Motor and drilling head of a boring machine ride on this part, 76 mm along two rods. Positions are from the middle of the top's front edge.
- Motor feet on top: M8 at 67 and 192 mm back, 70 mm either side.
- Rods: 75 mm either side, 38 mm down. Four bronze bushes, 36 mm thick, press in 45 mm from both ends; 14 mm collars stay outside.
- Feed link, from below: flat seat 54 × 80 mm, 38 mm down, centred 44.3 mm back; M8 at ±16 mm along, ±29 mm across.
- Forces: link 780 N forward, 108 mm below the rods; bits 550 N back, 110 mm above them; 45 kg in all.
- Depth stop: a 10 mm screw meets the front face centrally, 43 mm down.
- Room: 264 mm long, 75 mm down.
- Rods oiled from above, through drive-in ball oilers 6 mm thick and 7 mm long; dusty air.
- 300 a year.

Link and bits twist the carriage: 780 N × 0.108 m + 550 N × 0.110 m = 145 N·m. The bushes must resist this, so the body is 262 mm long, nearly all the room. With 231 mm between their middles, each bush carries about 310 N of it.

Grey iron, sand cast, gives a stiff body with thick and thin parts in one piece, and 300 a year pay for a pattern. The body is 198 mm wide and 65 mm deep, open below to save weight. The deck over the hollow is 14 mm thick. At the front the iron stays 38 mm thick, to seat the feed link and stiffen the end wall at the depth stop.

Each 36 mm bore runs right through, so both its bushes share one line. The space between them holds oil, fed by a hole from the top just ahead of the rear bush. The motor's threads open into the same space, clear of the bushes.

Top, ends and link seat are milled; cast faces are painted.

CAD program (FreeCAD, mm):

```python
"""Carriage."""

import math

import FreeCAD as App
import Part
from FreeCAD import Vector

FRONT = Vector(-1, 0, 0)
REAR = Vector(1, 0, 0)
UP = Vector(0, 0, 1)
DOWN = Vector(0, 0, -1)
BOTH = (-1, 1)
PITCH = {4: 0.7, 5: 0.8, 6: 1, 8: 1.25, 10: 1.5, 12: 1.75, 14: 2}
DRAFT = 2
EDGE_BREAK = 0.5
CUTTER_R = 9.5
DRILL_POINT, TAP_LEAD = 0.3, 2  # diameters that a drill's point is long; pitches drilled under a tap
OUTER_DRAFT = 1
CAST_R = 3
STOCK = 2.5
STAND_H = 608
BED_L = 618
ROD_Y = 75
ROD_H = 157
ROD_Z = STAND_H + ROD_H
STROKE = 76
CARRIAGE_X, CARRIAGE_L, CARRIAGE_W, CARRIAGE_H, CARRIAGE_Z = 170, 262, 198, 65, 803
CARRIAGE_DECK, CARRIAGE_END, CARRIAGE_BAY_W, MOTOR_TAP = 14, 10, 102, 24
BUSH_D = 36
OILER_X = 212
OILER_L = 7
OILER_SEAT_D = 5.9
OIL_WAY_D = 4
FEED_FLANGE_T = 12.7
FEED_L = 185
FEED_ROD_OUT = 30
JOINT_L = 46
LEVER_L = 28
NUT_GAP = 8
LEAD_TOP = 765
LEAD_FLANGE = (54, 80, 12)
LEAD_LEG = (20, 36)
LEAD_BOLTS = (32, 58)
LEAD_TAP = 14
FEED_X = BED_L - FEED_FLANGE_T
FEED_SHOULDER_X = FEED_X - FEED_L - FEED_ROD_OUT - STROKE
JOINT_X = FEED_SHOULDER_X - NUT_GAP
LEVER_X = JOINT_X - JOINT_L - NUT_GAP
LEAD_X = LEVER_X - LEVER_L - LEAD_LEG[0] / 2
MOTOR_X = 181
MOTOR_BOLT_X = (56, 181)
MOTOR_BOLT_Y = 70


def centred(width, middle=0):
    return middle - width / 2, middle + width / 2


def corners(length, width):
    return [(u, v) for u in centred(length) for v in centred(width)]


def oblong(z, us, vs, r):
    """A level rectangle with rounded corners."""
    (u0, u1), (v0, v1) = us, vs
    return Part.Wire([
        Part.makeLine(Vector(u0 + r, v0, z), Vector(u1 - r, v0, z)),
        Part.makeCircle(r, Vector(u1 - r, v0 + r, z), UP, 270, 360),
        Part.makeLine(Vector(u1, v0 + r, z), Vector(u1, v1 - r, z)),
        Part.makeCircle(r, Vector(u1 - r, v1 - r, z), UP, 0, 90),
        Part.makeLine(Vector(u1 - r, v1, z), Vector(u0 + r, v1, z)),
        Part.makeCircle(r, Vector(u0 + r, v1 - r, z), UP, 90, 180),
        Part.makeLine(Vector(u0, v1 - r, z), Vector(u0, v0 + r, z)),
        Part.makeCircle(r, Vector(u0 + r, v0 + r, z), UP, 180, 270),
    ])


def drill(places, way, d, depth):
    return [Part.makeCylinder(d / 2, depth, at, way) for at in places]


def cone(places, way, d, length):
    return [Part.makeCone(d / 2, 0, length, at, way) for at in places]


def blind(places, way, d, depth):
    """Holes that end in the drill's point."""
    return drill(places, way, d, depth) + cone([at + way * depth for at in places], way, d, DRILL_POINT * d)


def core_d(d):
    return round(d - PITCH[d] + 0.01, 1)


def tap(places, way, d, depth):
    """Blind threads, with the drilled hole under them."""
    return blind(places, way, core_d(d), depth + TAP_LEAD * PITCH[d]) + drill(places, way, d, depth)


def countersink(places, way, d, bevel=EDGE_BREAK):
    return cone(places, way, d + 2 * bevel, d / 2 + bevel)


def pocket(z, us, vs, r, depth):
    """A cast hollow that narrows upwards, with its far edges rounded."""
    inset = depth * math.tan(math.radians(DRAFT))
    top = z + depth
    form = Part.makeLoft([
        oblong(z, us, vs, r),
        oblong(top, (us[0] + inset, us[1] - inset), (vs[0] + inset, vs[1] - inset), r - inset),
    ], True, True)
    return form.makeFillet(CAST_R, [e for e in form.Edges if e.CenterOfMass.z > top - 0.01])


motor_holes = [Vector(MOTOR_X - CARRIAGE_X + x, s * MOTOR_BOLT_Y, 0) for x in MOTOR_BOLT_X for s in BOTH]  # IEC 90L base
oiler_seats = [Vector(OILER_X, s * ROD_Y, 0) for s in BOTH]
lead_pad = centred(LEAD_FLANGE[0] + 6, LEAD_X - CARRIAGE_X), centred(LEAD_FLANGE[1] + 6)
lead_holes = [Vector(LEAD_X - CARRIAGE_X + x, y, LEAD_TOP - CARRIAGE_Z) for x, y in corners(*LEAD_BOLTS)]


def bush_seats(x):
    return [Vector(x, s * ROD_Y, ROD_Z - CARRIAGE_Z) for s in BOTH]


def carriage_casting():
    rear, pad = CARRIAGE_L - CARRIAGE_END, LEAD_TOP - STOCK - CARRIAGE_Z
    slope = math.tan(math.radians(OUTER_DRAFT))
    middle = CARRIAGE_W / 2  # the mould parts under the deck
    top = middle - CARRIAGE_DECK * slope
    bottom = middle - (CARRIAGE_H - CARRIAGE_DECK) * slope
    section = Part.makePolygon([
        Vector(0, -bottom, -CARRIAGE_H),
        Vector(0, bottom, -CARRIAGE_H),
        Vector(0, middle, -CARRIAGE_DECK),
        Vector(0, top, 0),
        Vector(0, -top, 0),
        Vector(0, -middle, -CARRIAGE_DECK),
        Vector(0, -bottom, -CARRIAGE_H),
    ])
    casting = Part.Face(section).extrude(Vector(CARRIAGE_L, 0, 0))
    casting = casting.cut(pocket(-CARRIAGE_H, (CARRIAGE_END, rear), centred(CARRIAGE_BAY_W), 10, CARRIAGE_H + pad))
    return casting.cut(pocket(pad, (lead_pad[0][1] - CAST_R, rear - 5), centred(CARRIAGE_BAY_W - 10), 6, -CARRIAGE_DECK - pad))


carriage = carriage_casting()
cuts = []
for x, way in ((0, FRONT), (CARRIAGE_L, REAR)):
    cuts += countersink(bush_seats(x), way * -1, BUSH_D)
pad_outline = oblong(LEAD_TOP - STOCK - CARRIAGE_Z, (lead_pad[0][0], CARRIAGE_L / 2), lead_pad[1], CUTTER_R)
cuts.append(Part.Face(pad_outline).extrude(Vector(0, 0, STOCK)))
cuts += drill(bush_seats(0), REAR, BUSH_D, CARRIAGE_L)  # holds oil between the bushes
cuts += blind(oiler_seats, DOWN, OILER_SEAT_D, OILER_L)
cuts += drill(oiler_seats, DOWN, OIL_WAY_D, CARRIAGE_Z - ROD_Z)
cuts += drill(motor_holes, DOWN, 8, MOTOR_TAP)
cuts += tap(lead_holes, UP, 8, LEAD_TAP)
for tool in cuts:
    carriage = carriage.cut(tool)

result = carriage.removeSplitter()
Part.show(result)
```
